- Between six small springs and the rear bearings of a router spindle, something must pass the spring force to the outer ring alone.
- Datum: front face of the first bearing, distances forward.
- Bearing: outer ring 32 mm outside and 25.4 mm inside at this face; inner ring 20.6 mm outside, turning at 24,000 rpm.
- Seat: bore 32.016 mm, with its floor at 3 mm. The washer slides in it with the bearings, by a few hundredths of a millimetre.
- Springs: 4 mm across, on a 27 mm circle, standing in pockets whose floors are at 12 mm. Free length 13 mm, rate 4 N/mm each.
- Total preload wanted: 60 to 85 N.
- The shaft, 19 mm across, passes through the middle.
- One per spindle, so 2,000 a year.

The springs reach in to 23 mm diameter, but the outer ring begins at 25.4 mm. Without a washer they would overhang its edge and press unevenly, close to the seal.

Thickness sets the preload. At 2 mm the springs are 12 - 2 = 10 mm long, squeezed by 3 mm: 6 x 3 x 4 = 72 N, near the middle of the range. It also leaves 1 mm to the seat's floor, far more than the sliding needs.

The bore is 23 mm. That supports the whole width of each spring and clears the turning inner ring by 1.2 mm all round. The outside is 31.8 mm, about 0.1 mm a side smaller than the seat's bore, so the washer follows the bearings without sticking.

It is turned from C45, hardened to 45 HRC against the spring ends, and ground on both faces. Parallel faces keep the push even round the ring.

The model, in build123d:

```python
"""Thrust washer."""

from build123d import *

REAR_OD = 32
WASHER_T = 2
SPRING_R = 13.5
SPRING_D = 4
WASHER = (REAR_OD - 0.2, 2 * SPRING_R - SPRING_D, WASHER_T)


def turned(outside, inside):
    with BuildPart() as piece:
        with BuildSketch(Plane.XZ):
            Polygon(*[(d / 2, z) for d, z in outside + inside[::-1]], align=None)
        revolve(axis=Axis.Z)
    return piece.part


def ring(d, bore, face, other_face=0):
    ends = sorted((face, other_face))
    return turned([(d, z) for z in ends], [(bore, z) for z in ends])


result = ring(*WASHER)
```
